One leg on each side joins a spraying aircraft's skid to its frame. Distances run up the leg from the skid's axis.

- The lower fitting has a 30.3 mm bore with its floor at 17 mm, and an M4 cross bolt at 42.
- A spray boom's bracket slides over the leg and is bolted at 322, also M4.
- The frame socket has the same bore. It begins at 421, has an M4 bolt at 441, and its roof is at 569. The frame's plates back it at 523 and 562.
- All bolts run inboard to outboard.
- The leg leans so that the skid's middle, where the leg stands, lies 120 mm outboard and 94 mm forward of the point at 543.
- A hard landing puts an estimated 1.3 kN upward on the skid.
- Mud, water, spray; weight matters.
- 120 a year.

Landing bends the leg mostly in the plane of its bolts, so each hole takes metal from where it is needed, and partly fore and aft. The sections to size are those at the upper bolt hole and at the lower plate.

Seen from 441 mm, the skid's middle is 98 mm outboard and 77 mm forward, so 1.3 kN there gives 161 N m: 129 in the plane of the bolts and 97 across it. A 30 x 0.8 mm tube with a 4.5 mm hole through both walls keeps about 420 mm³ in that plane and 520 mm³ across it: 307 and 186 MPa, which combine to roughly 360 MPa beside the hole, and 380 MPa with the thrust along the leg. The plain tube at the lower plate, with 191 N m, comes to about 385 MPa. 7075-T6 yields near 500 MPa, so the thin wall holds, and the leg weighs about 114 g.

It is sawn to 552 mm and stands on both floors, which spares the bolts the landing thrust. Three holes are drilled through, 25, 305 and 424 mm from the foot. The outside stays plain, so the boom bracket can slide on from the top. It is anodised against the wet.

CAD program (FreeCAD, mm):

```python
"""Leg, along z from its foot, which stands 17 above the skid's axis; the bolts run along x."""

import FreeCAD as App
import Part
from FreeCAD import Vector

TUBE_D, TUBE_WALL = 30, 0.8
CLEAR = {3: 3.4, 4: 4.5}  # ISO 273 clearance holes
LEG_FOOT, LEG_L = 17, 552  # the leg passes both frame plates
LEG_BOLTS = (42, 322, 441)  # tee, boom bracket, socket


def tube(d, wall, length, holes=()):
    """A length of tube along z; holes: (place, diameter) of cross holes along x."""
    part = Part.makeCylinder(d / 2, length).cut(Part.makeCylinder(d / 2 - wall, length))
    for z, hole in holes:
        part = part.cut(Part.makeCylinder(hole / 2, 2 * d, Vector(-d, 0, z), Vector(1, 0, 0)))
    return part


result = tube(TUBE_D, TUBE_WALL, LEG_L, [(z - LEG_FOOT, CLEAR[4]) for z in LEG_BOLTS])
Part.show(result)
```
